On top of a robot's elbow sits a vacuum valve, and its hose must be held over the rolling forearm without touching it. The valve's foot, 70 mm long and 68 wide, is screwed to a flat pad by four M5 on 50 mm lengthwise by 56 across. From the valve's centre on that pad, a hose clamp belongs about 240 mm ahead; it is 50 mm across and 30 long, with two M6 screws 33 mm apart that come through from above by up to 9 mm. The forearm's axis runs forward 79 mm below the pad; it turns as a 58 mm radius from 101 to 127 mm ahead, 45 mm beyond that, and 66 mm from 280 mm on. Allow 50 N for the hose's swing and snags. About 1,000 a year go out.

The pad's four M5 screws are already there, so the arm's foot goes under the valve and shares them. No new holes are needed in the elbow.

From the foot a strip 30 mm wide and 5 mm thick runs forward. The 50 N acts about 205 mm from the foot's edge: 50 × 205 / 125 mm³ = 82 MPa, a third of what S235 bears. The plate is laser cut, bent once and painted, which suits 1,000 a year.

Beyond a bend at 50 mm the strip droops by 5 degrees. It still passes about 14 mm over the forearm's 58 mm flange, and the clamp's screws, which stand out 4 mm below, keep a similar distance from the 45 mm tube. The end widens to 50 mm under the clamp and has two M6 threads. It stops about 255 mm ahead, short of the wider part of the forearm at 280 mm.

The part in build123d (millimetres):

```python
"""Hose arm. Holds the hose over the forearm without rolling with it, so that all the hose's slack serves the forearm's roll as well as the wrist's bend and turn."""

import math
from types import SimpleNamespace as Sizes
from build123d import *

def corners(width, height):
    return [(sx * width / 2, sy * height / 2) for sx, sy in ((1, 1), (-1, 1), (-1, -1), (1, -1))]


IRON_STOCK = 4
CLEAR = {3: 3.4, 4: 4.5, 5: 5.5, 6: 6.6, 8: 9, 10: 11, 12: 13.5, 16: 18}  # ISO 273
CLAMP = Sizes(bore=25, long=50, wide=30, high=36, bolts=[(-16.5, 0), (16.5, 0)], grip=26, screw=35, flare=3)  # DIN 3015 light series, group 3
VALVE = Sizes(long=70, wide=44, high=44, foot=6, bolts=corners(50, 56), barb=25, port=25, coil=30)
HOSE_ARM = Sizes(thick=5, wide=30, knee=50, radius=8, droop=5, reach=190)
LEFT = (0, 1, 0)
CUT = Mode.SUBTRACT


def outline(points):
    """A sketch through corners (u, v) or (u, v, radius)."""
    way = 1 if sum(a[0] * b[1] - a[1] * b[0] for a, b in zip(points, [*points[1:], points[0]])) > 0 else -1
    with BuildSketch() as sketch:
        with BuildLine():
            Polyline(*[p[:2] for p in points[::way]], close=True)
        make_face()
        for u, v, radius in (p for p in points if len(p) > 2 and p[2]):
            fillet(sketch.vertices().sort_by_distance((u, v, 0))[0], radius)
    return sketch.sketch.face()


def discs(points, diameter):
    with BuildSketch() as sketch:
        with Locations(*points):
            Circle(diameter / 2)
    return sketch.sketch


def pad(sketch, plane, high, mode=Mode.ADD, taper=0.0):
    """Extrudes a sketch from the plane, along its normal or against it."""
    return extrude(plane * sketch, amount=abs(high), dir=plane.z_dir * math.copysign(1, high), taper=taper, mode=mode)


def spot(plane, points, diameter, high=IRON_STOCK + 4):
    """Cuts round holes through the plate, from the plane along its normal."""
    pad(discs(points, diameter), plane, high, CUT)


HOSE_ARM_BEND = Pos(HOSE_ARM.knee, 0, -HOSE_ARM.radius)
HOSE_ARM_BLADE = Plane(HOSE_ARM_BEND * Rot(0, HOSE_ARM.droop, 0) * Pos(0, 0, HOSE_ARM.radius))


def hose_arm_root():
    """The hose arm's foot, which lies under the valve."""
    long, wide, half = VALVE.long / 2, VALVE.wide / 2 + 12, HOSE_ARM.wide / 2
    side = [(-long, wide, 5), (long, wide, 5), (long, half, 5), (HOSE_ARM.knee, half)]
    pad(outline(side + [(u, -v, *r) for u, v, *r in side[::-1]]), Plane.XY, HOSE_ARM.thick)
    spot(Plane.XY, VALVE.bolts, CLEAR[5])


def hose_arm_blade(plane):
    """What lies beyond the bend, with the seat of the clamp."""
    near, far, half = HOSE_ARM.reach - CLAMP.wide / 2, HOSE_ARM.reach + CLAMP.wide / 2, HOSE_ARM.wide / 2
    side = [(0, half), (near - 20, half, 20), (near, CLAMP.long / 2, 10), (far, CLAMP.long / 2, 5)]
    pad(outline(side + [(u, -v, *r) for u, v, *r in side[::-1]]), plane, HOSE_ARM.thick)
    spot(plane, [(HOSE_ARM.reach, u) for u, _ in CLAMP.bolts], 6)


with BuildPart() as arm:  # it lies under the hose
    hose_arm_root()
    revolve(arm.faces().sort_by(Axis.X)[-1], Axis(HOSE_ARM_BEND.position, LEFT), HOSE_ARM.droop)
    hose_arm_blade(HOSE_ARM_BLADE)

result = arm.part
```
